- Backbone of the magnetizer in a pipeline inspection pig. Twenty magnetised steel bars fold round it on links, and it must not draw their flux.
- Datum: inner face of the front hub. The rear hub's inner face is at 310 mm. Each hub has a pilot of 69.4 mm diameter, 4 mm long, and eight 9 mm holes on an 85 mm circle, the first 22.5° from the top.
- Link carriers, 100 mm bore, lie at 0 to 17 and 263 to 310 mm. Keeper rings, 100.3 mm bore, lie at 17 to 27 and 253 to 263 mm. Each hub must clamp its carrier and keeper against this part.
- Each carrier has a keyway 4.1 mm wide, reaching 52.8 mm radius, 4.5° from the top. Each keeper has a round notch there, 8 mm wide and reaching 54 mm radius, to pass over a key.
- A 7 mm cable runs through the middle.
- Pull between the hubs: 50 kN.
- The links sweep down to 59 mm radius.
- Surroundings: oil or gas at 100 bar, inside and out.
- Ten a year.

The part has to carry 50 kN, place two stacks of rings and stay out of a magnetic circuit. Titanium grade 2 is non-magnetic and light, and a tube can be turned from each end.

The middle is 110 mm across and 226 mm long. Its two 5 mm shoulders are what the hubs clamp the keepers and carriers against. The end seats are 99.94 mm, a sliding fit in the carriers. I make the tube 309.2 mm long, so each hub stays 0.4 mm clear of its end and the clamping force goes into the rings.

The bore is 70 mm, which takes the hub pilots and leaves 15 mm of wall for eight M8 threads, 17 mm deep, in each end. Less those holes, the end section is about 3,590 mm², so 50 kN gives 14 MPa.

A 4 mm pin hole under each carrier takes a key that lines up the two sets of slots. It stops 3.5 mm short of the bore.

CAD program (CadQuery, mm):

```python
"""Core tube. Z runs rearward from its front end, which lies 0.4 behind the front hub's inner face.

X points to the top; angles run clockwise from it, seen from the front.
"""

from math import cos, radians, sin
import cadquery as cq


def sind(angle):
    return sin(radians(angle))


def cosd(angle):
    return cos(radians(angle))


def spaced(count, first=0):
    return [first + 360 * k / count for k in range(count)]


def polar(radius, angle, z=0):
    return radius * cosd(angle), radius * sind(angle), z


EDGE = 0.5  # lead-in on turned edges
PITCH = {3: 0.5, 4: 0.7, 5: 0.8, 6: 1, 8: 1.25, 10: 1.5, 12: 1.75, 20: 2.5}
BARS, BAR_CLOCK = 20, -4.5
CORE_FRONT, CORE_REAR = 98, 456
CORE_R, CORE_SEAT_R, CORE_BORE_R = 55, 50, 35
HUB_T = 24
HUB_SCREW_R = 42.5
HUB_SCREW_ANGLES = spaced(8, 22.5)
CARRIER_T = 17
PIN_KEEPER_T = 10
LINK_PIN_D = 10
HUB_PIN_AT = (134, 390)
CORE_GAP = 0.4  # the hubs clamp the carriers, and stay clear of the tube's ends
CORE_AT = CORE_FRONT + HUB_T + CORE_GAP
CORE_LEN = CORE_REAR - HUB_T - CORE_GAP - CORE_AT
KEEPER_RING_AT = (HUB_PIN_AT[0] + LINK_PIN_D / 2, HUB_PIN_AT[1] - LINK_PIN_D / 2 - PIN_KEEPER_T)
REAR_CARRIER_AT = KEEPER_RING_AT[1] + PIN_KEEPER_T
KEY_PIN, KEY_PIN_HOLE, KEY_PIN_TOP, KEY_ANGLE = (4, 12), 14, CORE_SEAT_R + 2.5, 180 / BARS  # a pin under each carrier lines up their slots
KEY_PIN_AT = [at + CARRIER_T / 2 for at in (CORE_FRONT + HUB_T, REAR_CARRIER_AT)]
PIN_GRIP = 0.03  # a pressed pin's seat is reamed so much under its size


def bore(body, plane, points, d, depth):
    """Flat-bottomed holes that open toward the plane's normal."""
    return body.copyWorkplane(cq.Workplane(plane)).pushPoints(points).hole(d, depth)


def tap_drill(size, pitch=None):
    return round(size - (pitch or PITCH[size]) + 0.01, 1)


def tapped(body, plane, points, size, depth):
    """Blind tapped holes, with the core hole two pitches deeper."""
    body = bore(body, plane, points, size, depth)
    return bore(body, plane, points, tap_drill(size), depth + 2 * PITCH[size])


front, rear = KEEPER_RING_AT[0] + PIN_KEEPER_T - CORE_AT, KEEPER_RING_AT[1] - CORE_AT
seat = CORE_SEAT_R - 0.03
tube = (
    cq.Workplane("XZ")
    .polyline([(CORE_BORE_R, 0), (seat, 0), (seat, front), (CORE_R, front), (CORE_R, rear), (seat, rear), (seat, CORE_LEN), (CORE_BORE_R, CORE_LEN)])
    .close()
    .revolve(360, (0, 0, 0), (0, 1, 0))
    .faces("<Z or >Z").edges().chamfer(EDGE)
    .edges(cq.selectors.RadiusNthSelector(-1)).chamfer(EDGE)
)

hub_screws = [polar(HUB_SCREW_R, a) for a in HUB_SCREW_ANGLES]
for end, way in ((0, -1), (CORE_LEN, 1)):
    tube = tapped(tube, cq.Plane((0, 0, end), (1, 0, 0), (0, 0, way)), hub_screws, 8, 17)

key_angle = BAR_CLOCK + KEY_ANGLE
key_plane = cq.Plane(polar(KEY_PIN_TOP, key_angle), (0, 0, 1), polar(1, key_angle))  # its x runs along the tube
tube = bore(tube, key_plane, [(at - CORE_AT, 0) for at in KEY_PIN_AT], KEY_PIN[0] - PIN_GRIP, KEY_PIN_HOLE)

result = tube
```
